Two of these hold a cable trough above a printer's gantry beam while a carriage runs between beam and trough. The need is 240 a year.

Datum: the beam's outer face, x = 0 with outward positive, and the middle of its lower slot, z = 0. The slot takes a nut bar with two M5 threads, 28 mm apart; the beam's top is at z = 60. The steel trough's underside is at z = 232. Its flat floor reaches from x = -5 to -47, where its sides begin to bend up. The post will be welded to that floor.

The carriage, its guide blocks and what it carries pass from z = 64 to 227 and stand out to x = 9. A belt idler on the carriage can be slid out to x = 11.5 to tighten its belt. The arm that tows the chain rises past the trough, inward of x = -56. Nothing may touch them.

Trough, chain and cables weigh about 5 kg, shared by the two posts. One of the posts must also take an M4 earth screw for the trough, reachable from outside.

The post has to go round the carriage and then over it. From the slot it rises along the beam, steps out 15 mm between z = 20 and 50, climbs to z = 229 and turns in under the trough. The upright clears the carriage by 6 mm, and by 3.5 mm with the idler slid fully out.

Above the carriage only 5 mm is free. A 3 mm sheet leaves 2 mm, and 1.4 mm once the trough is loaded. That has to be checked at assembly, with chain and cables in place. The top ends at x = -47, where the trough's bend starts.

Each post carries 25 N about 43 mm from its upright. On a section 50 x 3 mm that is 25 x 43 / 75 = 14 MPa. The load also tips the top of the upright, which is free over 209 mm, by 25 x 43 x 209 / (210000 x 112.5) = 0.0095 rad. The free end, 64 mm in, sinks 0.6 mm, and the upright leans in 1 mm. That leaves 1.4 mm above the carriage, and 2.5 mm beside the idler when it is slid fully out.

Steel DC01 folds well and welds to the trough. The post is laser cut, folded, and powder coated with the trough. Two 5.5 mm holes, 28 mm apart, stop it from turning on the slot. The M4 earth thread is tapped in the upright at z = 128. The thread and a spot 12 mm across round it on the outer face are masked for coating, so that the earth lug lies on bare steel.

CAD program (CadQuery, mm):

```python
"""Trough post. Stands on the left Y beam's lower slot, steps out round the carriage, and reaches in under the trough.

The origin is the brief's datum, but x is reversed: outward is -x here.
"""

import math
import cadquery as cq

SIDES = (-1, 1)
CLEARANCE = {3: 3.4, 4: 4.5, 5: 5.5, 6: 6.6, 8: 9}
CASTER_H = 102
PAD_T = 8
TUBE_H = 120
FLOOR_T = 2
BASE_Z = CASTER_H + PAD_T
FLOOR_Z = BASE_Z + TUBE_H + FLOOR_T
GRID = 40
DECK_T = 4
DECK_Z = FLOOR_Z + GRID + DECK_T
BED_Z = DECK_Z
AT_Z = 885
BLOCK = {15: dict(w=47, top=24, length=62, clear=4.3, holes=(38, 30), screw=5),  # flange block 15
         20: dict(w=44, top=30, length=78, clear=4.6, holes=(32, 36), screw=5)}  # square block 20
Y_BEAM_X = 718
Y_BEAM_Z = BED_Z + AT_Z + 211  # middle of the 40 x 80 profile
Y_BEAM_OUT = Y_BEAM_X + GRID / 2
Y_BEAM_TOP = Y_BEAM_Z + GRID
CARRIAGE_T = 10
CARRIAGE_Z = Y_BEAM_TOP + BLOCK[15]["top"]
X_BEAM_Z = CARRIAGE_Z + CARRIAGE_T + GRID
ARM_T = 3
TROUGH_T = 2
TROUGH_W = 50
Y_CHAIN_X = -712
Y_CHAIN_Z = X_BEAM_Z + 100
TROUGH_POST_W = 50
TROUGH_POST_JOG = 15
TROUGH_POST_PITCH = 28
POST_EARTH_RISE = 128


def setback(t, angle=90):
    """From the sharp outside corner of a bend back to where the bend begins."""
    return 2 * t * math.tan(math.radians(abs(angle)) / 2)


top, jog = Y_CHAIN_Z - TROUGH_T - ARM_T - Y_BEAM_Z + GRID / 2, -TROUGH_POST_JOG
end = Y_CHAIN_X + Y_BEAM_OUT + TROUGH_W / 2 - setback(TROUGH_T)

# The two faces of the folded sheet, with sharp corners
miter = ARM_T * math.tan(math.atan2(TROUGH_POST_JOG, 50 - 20) / 2)
near = [(0, -15), (0, 20), (jog, 50), (jog, top), (end, top)]
far = [(-ARM_T, -15), (-ARM_T, 20 - miter), (jog - ARM_T, 50 - miter), (jog - ARM_T, top + ARM_T), (end, top + ARM_T)]

post = (
    cq.Workplane("XZ", origin=(0, TROUGH_POST_W / 2, 0))
    .polyline(near + far[::-1])
    .close()
    .extrude(TROUGH_POST_W)
)

# Bends: inside radius ARM_T, outside radius 2 * ARM_T
bends = [(far[1], near[1]), (near[2], far[2]), (near[3], far[3])]
for inside, outside in bends:
    for (x, z), radius in ((inside, ARM_T), (outside, 2 * ARM_T)):
        post = post.edges(cq.selectors.NearestToPointSelector((x, 0, z))).fillet(radius)

screw_holes = (
    cq.Workplane("YZ")
    .pushPoints([(s * TROUGH_POST_PITCH / 2, 0) for s in SIDES])
    .circle(CLEARANCE[5] / 2)
    .extrude(-ARM_T)
)
# A tapped hole is drawn at its thread's major diameter.
earth_hole = cq.Workplane("YZ", origin=(jog, 0, POST_EARTH_RISE)).circle(4 / 2).extrude(-ARM_T)

result = post.cut(screw_holes).cut(earth_hole)
```
